On top of a motor, the power lead comes in level and must turn down into a connector. This hood covers the turn, holds the lead's gland, and pushes the plug home as it is fitted.

Datum: the flat seat, at its front edge. The seat is 26.4 mm wide and 25 mm long, with M3 threads 8.5 mm either side of the middle, 19 mm back. A notch in its middle, 10.5 mm wide, runs 19 mm back from the front edge; the plug goes down through it, and the hood must cover it.

The gland points forward. It has an M12 × 1.5 thread 7 mm long and a hexagon 17.3 mm over its corners. The stator in front of the seat stands 0.7 mm higher than the seat.

The plug has ears 21 mm wide overall, 2.9 mm from front to back and 1.5 mm thick. They start 10.8 mm back and, when home, their tops are 3.1 mm above the seat. The plug needs about 0.5 mm of float to find its header. Four 1.8 mm cores run from it to the gland.

Live parts at 50 V are inside, so the material must be flame-retardant. Air reaches 50 °C. 20,000 a year.

It is moulded in flame-retardant PBT with 30% glass, with 2 mm walls, down to 1.3 mm beside the screw wells, and 1° of draft, or half that on the ribs. The back of the gland's boss lies along the core's pull for 15 mm and would drag on the core if it were upright. It too has 1°, so that the boss is 0.3 mm longer at its top than at its foot.

The gland sets the height. Its corners reach 8.6 mm from its axis and the stator stands 0.7 mm proud, so an axis 10 mm above the seat leaves 0.7 mm clear. A full-height box would be bulky. The body is only 10.5 mm high, and a half-round hump, 17 mm across, rises over the gland and the bend of the cores.

A boss inside the front wall gives the gland its full 7 mm of thread. A slide forms the hole, 10 mm wide at its mouth and 9.7 mm at its inner end. That is too tight for the tap, so the hole is drilled to 10.5 mm and then tapped.

On each side a short rib ends 3.2 mm above the seat. It presses the plug's ear down and then keeps it within 0.1 mm of home. A longer rib in front guides the ear with 0.5 mm of float.

The two screws sit in wells on feet 4 mm thick, behind the plug.

The model, in CadQuery:

```python
"""Cable hood."""

import math
import cadquery as cq

RIM_H = 8.5
BOARD_T = 1.6
HEADER_H = 7.4
HEADER_L = 9.9
HEADER_Y = 28
HEADER_DEPTH = 6.5
HEADER_PLUG_H = 6
HEADER_PLUG_L = 14
HEADER_PLAY = 0.1
EAR_H = 2.9
EAR_PLAY = 0.5
WALL, DRAFT = 2, 1  # mouldings
HOOD_W, HOOD_H, HOOD_L, HOOD_R = 26, 10.5, 24.5, 2.5
HOOD_SEAT = 42.3
HOOD_AXIS, HUMP_D, HUMP_L = 10, 17, 10
HOOD_SCREW_X, HOOD_SCREW_Z, HOOD_FOOT, HOOD_RIB, HOOD_RIB_X = 8.5, 19, 4, 1.2, 7.2
SCREW_HOLE = 3.4
SCREW_ROOM = 6.2
GLAND_D = 12
GLAND_THREAD = 7
RING_TOP = RIM_H + BOARD_T
HEADER_PLUG_Y = HEADER_Y + HEADER_L - HEADER_DEPTH

HOOD_SCREW_SPOTS = [(HOOD_SCREW_X, HOOD_SCREW_Z), (-HOOD_SCREW_X, HOOD_SCREW_Z)]


def downward(z):
    """A workplane at the height z that faces down; its y axis runs to the rear of the hood."""
    return cq.Workplane(cq.Plane(origin=(0, 0, z), xDir=(1, 0, 0), normal=(0, 0, -1)))


def hood_hump(d, start):
    """The half-round tunnel over the lead, closed by a quarter ball."""
    r = d / 2
    s = r * math.sqrt(0.5)
    return (
        cq.Workplane("XY", origin=(0, 0, HOOD_AXIS))
        .moveTo(0, -HUMP_L - r)
        .lineTo(0, -start)
        .lineTo(r, -start)
        .lineTo(r, -HUMP_L)
        .threePointArc((s, -HUMP_L - s), (0, -HUMP_L - r))
        .close()
        .revolve(180, (0, 0), (0, -1))
    )


def hood_room():
    """Room for the lead's cores and plug, which leaves a boss round the gland's thread and one in each rear corner."""
    inner, ear = HUMP_D - 2 * WALL, RING_TOP + (HEADER_H - HEADER_PLUG_H) / 2
    top = HOOD_H - WALL
    side, rear = HOOD_W / 2 - WALL, -HOOD_L + WALL
    x, y, r = HOOD_SCREW_X, -HOOD_SCREW_Z, SCREW_ROOM / 2 + 1.5
    s = r * math.sqrt(0.5)
    room = (
        cq.Workplane("XY")
        .moveTo(side, -WALL)
        .lineTo(-side, -WALL)
        .lineTo(-side, y + r)
        .lineTo(-x, y + r)
        .threePointArc((-x + s, y + s), (-x + r, y))
        .lineTo(-x + r, rear)
        .lineTo(x - r, rear)
        .lineTo(x - r, y)
        .threePointArc((x - s, y + s), (x, y + r))
        .lineTo(side, y + r)
        .close()
        .extrude(top, taper=DRAFT)
        .faces(">Z")
        .edges("not >Y")
        .fillet(WALL / 4)
    )
    neck = (
        cq.Workplane("XY", origin=(0, 0, top))
        .moveTo(-inner / 2, -GLAND_THREAD)
        .lineTo(-inner / 2, -HUMP_L)
        .threePointArc((0, -HUMP_L - inner / 2), (inner / 2, -HUMP_L))
        .lineTo(inner / 2, -GLAND_THREAD)
        .close()
        .extrude(HOOD_AXIS - top)
    )
    room = room.union(neck).union(hood_hump(inner, GLAND_THREAD))

    # the gland's boss; its back is drafted, as the core is drawn along it
    h = HOOD_AXIS + HUMP_D
    drafted = (
        cq.Workplane("YZ")
        .polyline([(0, 0), (0, h), (-GLAND_THREAD - h * math.tan(math.radians(DRAFT)), h), (-GLAND_THREAD, 0)])
        .close()
        .extrude(HUMP_D, both=True)
    )
    boss = gland_hole(HUMP_D).intersect(drafted)
    room = room.cut(boss)

    # on each side, one rib guides an ear of the plug and a shorter one bears on it
    rib_x = (HOOD_W / 2 + HOOD_RIB_X) / 2
    for y, low in (
        (ear - EAR_PLAY - HOOD_RIB / 2, 1),
        (ear + EAR_H / 2, HEADER_PLUG_Y + HEADER_PLUG_L + HEADER_PLAY - HOOD_SEAT),
    ):
        ribs = (
            downward(top)
            .pushPoints([(rib_x, y), (-rib_x, y)])
            .rect(HOOD_W / 2 - HOOD_RIB_X, HOOD_RIB)
            .extrude(top - low, taper=DRAFT / 2)
        )
        room = room.cut(ribs)
    return room


def gland_hole(d):
    return cq.Workplane("XZ", origin=(0, 0, HOOD_AXIS)).circle(d / 2).extrude(GLAND_THREAD + 0.5)


def cable_hood_moulding():
    """It stands on z = 0; its front face, which takes the gland, is y = 0."""
    outline = cq.Sketch().rect(HOOD_W, 2 * HOOD_L).vertices().fillet(HOOD_R + 0.5)
    front = cq.Workplane("XY").box(2 * HOOD_W, 2 * HOOD_L, 4 * HOOD_H, centered=(True, False, True))
    screw_rooms = (
        downward(HOOD_H + 2)
        .pushPoints(HOOD_SCREW_SPOTS)
        .circle(SCREW_ROOM / 2)
        .extrude(HOOD_H + 2 - HOOD_FOOT, taper=DRAFT)
    )
    screw_holes = (
        downward(HOOD_FOOT)
        .pushPoints(HOOD_SCREW_SPOTS)
        .circle((SCREW_HOLE + 0.1) / 2)
        .extrude(HOOD_FOOT, taper=DRAFT)
    )
    return (
        cq.Workplane("XY")
        .placeSketch(outline)
        .extrude(HOOD_H, taper=DRAFT)
        .faces(">Z")
        .edges()
        .fillet(HOOD_R)
        .cut(front)
        .union(hood_hump(HUMP_D, 0))
        .cut(hood_room())
        .cut(screw_rooms)
        .cut(screw_holes)
    )


result = cable_hood_moulding().cut(gland_hole(GLAND_D))  # M12 x 1.5
```
